A rotary vane vacuum pump has a cylinder with a 200 mm bore. This plate closes its fan end and carries a rotor bearing.

- Datum: joint face and shaft axis; the bore's axis lies 13.9 mm lower.
- On 117 mm radius about the bore: nine M8 screws every 40° from the top, two 8 mm dowels 100° and 300° anticlockwise (seen from outside), and the bearing's 10 mm oil gallery straight below.
- Rotor and bore are 0.1 mm apart at the top. Fitters can't shim.
- A 62 x 22 mm needle bearing starts 4 mm out and is held both ways. Two 62 x 7 mm seals follow, then a keeper on three M4 screws at 38 mm radius.
- The fan hub starts 46 mm out.
- Bearing load 1.9 kN; 1 bar across the face.
- The same blank must suit the drive end, which adds four M10 threads at 75 mm radius, 45° off vertical, for a housing that the boss centres in a 90 mm bore.
- 400 a year.

The plate has to place the rotor to a few hundredths of a millimetre with no adjustment. Two 8.05 mm dowel holes, bored from the bearing seat, do that; the nine screws, in 9 mm holes, only clamp.

I cast it in iron, in sand, and machine the faces and bores. The rim is 26 mm thick. Between the ribs the web is 15 mm, which saves iron where no hole needs depth. The four diagonal ribs are at least 24 mm wide, to take the drive end's M10 threads from the same pattern. The lowest rib is at least 22 mm wide, because a 10.5 mm oilway runs up inside it to the bearing. A 3 mm hole meters oil into it from the gallery.

The boss is 44 mm long: a 4 mm shoulder, the bearing, a circlip groove and both seals fill it, and 2 mm remain before the fan hub for the keeper. The O-ring groove starts at 205 mm diameter, between the bore's edge and the screws.

The model, in CadQuery:

```python
"""Fan end plate. Carries bearing, circlip and two shaft seals.
Origin on the shaft's axis in the joint face; z points outward, and x points up in the pump"""

from math import cos, radians, sin, tan
import cadquery as cq

POCKET_DRAFT = 2
CAST_R = 3
DRILL_POINT, RUN_OUT = 140, 3  # a blind thread is drilled so many pitches deeper
REGISTER_PLAY = 0.1
CLEAR = {3: 3.4, 4: 4.5, 5: 5.5, 6: 6.6, 8: 9, 10: 11, 12: 14.5}
M4 = (4, 0.7)
M12_FINE = (12, 1.5)
BORE_D = 200
ROTOR_D = 172
TOP_GAP = 0.1
ECC = (BORE_D - ROTOR_D) / 2 - TOP_GAP
CYL_FLANGE_R = 127
CYL_BOLT_R = 117
CYL_BOLT_ANGLES = range(0, 360, 40)
DOWEL_ANGLES = (100, 300)
DOWEL_D = 8
DOWEL_SLIP_D = DOWEL_D + 0.05
GALLERY_Z = -ECC - CYL_BOLT_R
PLATE_T, PLATE_WEB, PLATE_BOSS_D, PLATE_BOSS_L, PLATE_HOLE_D, PLATE_STOCK = 26, 15, 90, 44, 56, 3
PLATE_POCKET_RS, PLATE_RIBS = (54, 98), {0: 10, 45: 24, 90: 10, 135: 24, 180: 22, 225: 24, 270: 10, 315: 24}  # angle: width
PLATE_RING, GALLERY_RING, RING_SQUEEZE = (205, 3), (11, 2), 0.25  # O-rings: bore, cord
BEARING_D = 62
BEARING_W = 22
BEARING_AT = 4
SLEEVE_AT = BEARING_AT + BEARING_W
KEEPER_BOLT_R = 38
KEEPER_ANGLES = (30, 150, 270)
CIRCLIP_GROOVE = (65, 2.15)
OILWAY_AT, OIL_PLUG_L = BEARING_AT + BEARING_W / 2, 10


def around(r, angle, z=0):
    """The sine and cosine legs of a radius at an angle, the second shifted by z."""
    return r * sin(radians(angle)), z + r * cos(radians(angle))


def turned(*corners, at=(0, 0, 0)):
    """Revolves (radius, z) corners about an axis along z."""
    return cq.Workplane("XZ", origin=at).polyline(corners).close().revolve(360, (0, 0, 0), (0, 1, 0))


def holes(points, d, depth):
    """Tools for holes along z from the ground face."""
    return cq.Workplane("XY").pushPoints(points).circle(d / 2).extrude(depth)


def groove_width(ring):
    return 1.35 * ring[1]


def groove_depth(ring):
    return ring[1] * (1 - RING_SQUEEZE)


def bolt_circle(angles):
    return [(x, y) for y, x in (around(CYL_BOLT_R, a, -ECC) for a in angles)]


def plate_pockets():
    """The fields between an end plate's ribs."""
    fields = (
        cq.Sketch()
        .push([(-ECC, 0)])
        .circle(PLATE_POCKET_RS[1])
        .reset()
        .circle(PLATE_POCKET_RS[0], mode="s")
    )
    for angle, width in PLATE_RIBS.items():
        y, x = around(CYL_FLANGE_R / 2, angle)
        fields = fields.push([(x, y)]).rect(CYL_FLANGE_R, width, angle, mode="s").reset()
    return fields.vertices().fillet(7).reset()


PLATE_SPIGOT = [((PLATE_BOSS_D - REGISTER_PLAY) / 2 - lead, z) for lead, z in ((1, PLATE_BOSS_L), (0, PLATE_BOSS_L - 1), (0, 0))]
PLATE_BORE = [(BEARING_D / 2 + 0.4, PLATE_BOSS_L), (BEARING_D / 2, PLATE_BOSS_L - 1), (BEARING_D / 2, BEARING_AT),
              (PLATE_HOLE_D / 2, BEARING_AT), (PLATE_HOLE_D / 2, 0)]
PLATE_RIM = -CYL_FLANGE_R - ECC
RIM_SLOPE = 0.6 / (PLATE_T + 2 * PLATE_STOCK)
KEEPER_SCREWS = [around(KEEPER_BOLT_R, a) for a in KEEPER_ANGLES]

# flange with its cast rim, and the spigot
part = turned(
    (0, 0),
    (CYL_FLANGE_R - RIM_SLOPE * PLATE_STOCK, 0),
    (CYL_FLANGE_R - RIM_SLOPE * (PLATE_STOCK + PLATE_T), PLATE_T),
    (0, PLATE_T),
    at=(-ECC, 0, 0),
)
part = part.union(turned((0, PLATE_BOSS_L), *PLATE_SPIGOT, (0, 0)))

# cast pockets, with draft and a filleted floor
top = PLATE_T + PLATE_STOCK
pockets = (
    cq.Workplane(cq.Plane(origin=(0, 0, top), xDir=(1, 0, 0), normal=(0, 0, -1)))
    .placeSketch(plate_pockets())
    .extrude(top - PLATE_WEB, taper=3 * POCKET_DRAFT)
    .faces("<Z")
    .edges()
    .fillet(CAST_R)
)
part = part.cut(pockets)

# bearing bore and circlip groove
part = part.cut(turned((0, PLATE_BOSS_L), *PLATE_BORE, (0, 0)))
part = part.cut(
    cq.Workplane("XY", origin=(0, 0, SLEEVE_AT)).circle(CIRCLIP_GROOVE[0] / 2).extrude(CIRCLIP_GROOVE[1])
)

# O-ring groove
part = part.cut(
    cq.Workplane("XY", origin=(-ECC, 0, 0))
    .circle(PLATE_RING[0] / 2 + groove_width(PLATE_RING))
    .circle(PLATE_RING[0] / 2)
    .extrude(groove_depth(PLATE_RING))
)

# joint
part = part.cut(holes(bolt_circle(CYL_BOLT_ANGLES), CLEAR[8], PLATE_T + 1))
part = part.cut(holes(bolt_circle(DOWEL_ANGLES), DOWEL_SLIP_D, PLATE_T + 1))

# oil is metered from the gallery and rises to the bearing
part = part.cut(holes([(GALLERY_Z + 3, 0)], 3, OILWAY_AT))
part = part.cut(holes([(GALLERY_Z, 0)], GALLERY_RING[0] + 2 * GALLERY_RING[1], groove_depth(GALLERY_RING)))
oilway = cq.Workplane("YZ", origin=(PLATE_RIM, 0, OILWAY_AT))
part = part.cut(oilway.circle((M12_FINE[0] - M12_FINE[1]) / 2).extrude(1 - PLATE_RIM - BEARING_D / 2))
part = part.cut(oilway.circle(M12_FINE[0] / 2).extrude(OIL_PLUG_L + 1))

# keeper screws, with the drill's run-out and point
thread_depth = 8.5
drill_r = (M4[0] - M4[1]) / 2
drill_depth = thread_depth + RUN_OUT * M4[1]
tip_depth = drill_depth + drill_r / tan(radians(DRILL_POINT / 2))
keeper_hole = turned(
    (0, 0),
    (M4[0] / 2, 0),
    (M4[0] / 2, -thread_depth),
    (drill_r, -thread_depth),
    (drill_r, -drill_depth),
    (0, -tip_depth),
)
for x, y in KEEPER_SCREWS:
    part = part.cut(keeper_hole.translate((x, y, PLATE_BOSS_L)))

result = part
```
